In a tilting patient bed, an actuator's end eye is narrower than the pair of steel bars that holds it. Something must keep the eye in the middle, one piece on each side.

- The bars' inner faces are 52 mm apart.
- The eye is 20 mm wide and 24 mm across, and sits midway, which leaves 16 mm on each side.
- A pin of 11.92 mm diameter passes through bars and eye, and carries the actuator's force.
- The piece sees only sideways force, under 100 N, while the eye swings slowly against it.
- It must run without grease and must not clamp the eye.
- Quantity: 40 a year.

A plain sleeve does this job, since the pin carries the real load. Acetal slides on steel without grease and will not mark the bars.

The sleeve is 15.6 mm long in a 16 mm gap. The 0.4 mm of play keeps the eye free, yet lets it wander very little. Its bore of 12.2 mm slips over the pin. The outside is 20 mm, so the whole end face bears within the 24 mm eye; 100 N on that ring of 197 mm² is 0.5 MPa.

Rod of 20 mm diameter needs no turning outside. It is faced, drilled and parted off, which is about as little work as a part can take at 40 a year.

CAD program (build123d, mm):

```python
"""Eye spacer."""

from build123d import *

PIN_D = 12
EYE_W = 20
OUTER_U = 26


def spun(profile, mode=Mode.ADD):
    """Revolves (radius, height) corners about Z."""
    with BuildSketch(Plane.XZ) as section:
        contour(profile)
    revolve(section.sketch, Axis.Z, mode=mode)


def contour(corners, mode=Mode.ADD):
    """A polygon in the open sketch; a third number rounds that corner."""
    points = [c[:2] for c in corners]
    turning = sum(a[0] * b[1] - a[1] * b[0] for a, b in zip(points, points[1:] + points[:1]))
    face = Face(Wire.make_polygon(points if turning > 0 else points[::-1]))
    for corner in corners:
        if len(corner) > 2:
            face = face.fillet_2d(corner[2], [face.vertices().sort_by_distance((*corner[:2], 0))[0]])
    add(face, mode=mode)


length = OUTER_U - EYE_W / 2 - 0.4

with BuildPart() as part:
    spun([(PIN_D / 2 + 0.1, 0), (10, 0), (10, length), (PIN_D / 2 + 0.1, length)])

result = part.part
```
